Eight steel plates that split a breaker's arc are held one above another between two side walls. One wall design should serve both sides.

- Heights are from the floor of the chute's room, widths from the chute's centre line.
- Plates: 1.5 mm thick, mid-planes at 16.25 to 44.25 mm, pitch 4 mm.
- Each plate has a shoulder at 12.1 mm. From it a tab 8 mm wide, in the middle of the room's depth, reaches out to 14.5 mm. At least 0.8 mm of the tab must stand outside the wall, to be spread there.
- The room is 18.0 mm deep and 48.7 mm high, and its own side is 14.7 mm out beside the lowest tab.
- Neighbouring plates are at different voltages while the arc burns, at up to 25 kA. Hot gas sweeps along the wall. The contacts part below and between the plates.
- 300,000 a year, six in each breaker.

The wall touches all eight plates, so it must insulate, and it must do so beside an arc. Vulcanised fibre suits this: its surface gives off gas in the heat, which helps to cool the arc, where a common thermoplastic would melt. It comes as sheet, and a die cuts outline and slots together.

Sheet 1.5 mm thick leaves 0.9 mm of each tab outside for spreading. The slots are 8.1 × 1.6 mm, 0.1 mm over the tabs each way, so eight plates can be threaded at once. Between slots 2.4 mm of fibre remains, more than the sheet's thickness, and 4.85 mm at each side, so the webs survive cutting.

The outline, 17.8 × 48.5 mm, has 0.2 mm of play in the room. Below the first slot the wall is left whole for 15.4 mm, to shield the room's side from the arc where it starts.

A flat piece serves either side, and with its slots centred on the depth it cannot be fitted back to front.

CAD program (FreeCAD, mm):

```python
"""Chute wall, lying flat.

x runs along the room's depth from its middle, y up from the room's floor, z through the sheet from its mid-plane.
FLOOR, CHUTE_TOP and PLATE_LEVELS (undersides of the plates) are heights from the breaker's back, CHUTE_Y is from its load end.
"""

import FreeCAD as App
import Part
from FreeCAD import Vector

FLOOR = 3.5
CHUTE_Y = (132, 149.8)
CHUTE_TOP = 52
FIBRE_T = 1.5
PLATES, PLATE_PITCH, FIRST_PLATE, TAB_L = 8, 4, 19, 8
PLATE_LEVELS = [FIRST_PLATE + i * PLATE_PITCH for i in range(PLATES)]
STEEL_T = 1.5

width = CHUTE_Y[1] - CHUTE_Y[0]
wall = Part.makeBox(width, CHUTE_TOP - FLOOR, FIBRE_T, Vector(-width / 2, 0, -FIBRE_T / 2))

slot_l, slot_w = TAB_L + 0.1, STEEL_T + 0.1
slots = [
    Part.makeBox(
        slot_l, slot_w, 2 * FIBRE_T,
        Vector(-slot_l / 2, z + STEEL_T / 2 - FLOOR - slot_w / 2, -FIBRE_T),
    )
    for z in PLATE_LEVELS
]

result = wall.cut(Part.makeCompound(slots))
Part.show(result)
```
